The lead of a servo leaves through the end wall of its case, and this part guards it there. A tug on the lead must not reach the solder joints inside, and the lead must not be bent sharply at the wall.

The lead is flat: three cores side by side, each 1.4 mm across. Taking the wall's outer face as the datum, the wall is 1.6 mm thick. The opening is 3 mm high and 5.8 mm wide at its floor; its sides lean out by 3 degrees, to 6.11 mm at the top. It is formed as a notch in the lower half of the case and closed by the upper half, so the part can be laid in from the side with the lead already through it. The case halves are screwed together and can press on it. Expect dry air, -15 to 70 °C, and some grease from the gears. One per servo, 100,000 a year.

Closing the case can do the clamping. The neck is 5.8 mm wide but 3.4 mm high, so the 3 mm opening squeezes it by 0.4 mm. That presses the rubber onto the lead, and a tug is taken by the wall.

NBR suits this: it is soft enough to squeeze and resists grease. The passage is a slot of 4.2 x 1.4 mm, the size of the three cores, formed by a side core in the mould.

A flange of 7 x 4.4 mm and 0.9 mm thick on each side of the wall keeps the grommet from being pulled through. Each overlaps the opening by 0.7 mm above and below, and at the sides by 0.6 mm at the floor and 0.44 mm at the top.

Outside, a nose 3.9 mm long tapers by 5 degrees a side. It becomes softer toward its end, so the lead bends over a length and not at the wall's edge.

The model, in CadQuery:

```python
"""Grommet. Its origin lies on the case's outer face; the lead leaves toward -x."""

import cadquery as cq

CASE_WALL = 1.6
FLANGE_W, FLANGE_H, FLANGE_T = 7, 4.4, 0.9
NECK_W, NECK_H, NECK_SQUEEZE = 5.8, 3, 0.4  # the two halves of the case pinch the neck, and so grip the lead
NOSE_W, NOSE_H, NOSE_L, NOSE_TAPER, GROMMET_R = 6.4, 4, 3.9, 5, 0.5
WIRE_D = 1.4

flange = (
    cq.Workplane("YZ")
    .rect(FLANGE_W, FLANGE_H)
    .extrude(FLANGE_T)
    .edges("|X")
    .fillet(GROMMET_R)
)
neck = cq.Workplane("YZ").rect(NECK_W, NECK_H + NECK_SQUEEZE).extrude(CASE_WALL)

nose_profile = cq.Sketch().rect(NOSE_H, NOSE_W).vertices().fillet(2 * GROMMET_R)
nose = (
    cq.Workplane("ZY", origin=(-FLANGE_T, 0, 0))
    .placeSketch(nose_profile)
    .extrude(NOSE_L, taper=NOSE_TAPER)
)

wire_slot = (
    cq.Workplane("YZ")
    .slot2D(3 * WIRE_D, WIRE_D)
    .extrude(FLANGE_T + NOSE_L, both=True)
)

result = (
    neck
    .union(flange.translate((-FLANGE_T, 0, 0)))
    .union(flange.translate((CASE_WALL, 0, 0)))
    .union(nose)
    .cut(wire_slot)
)
```
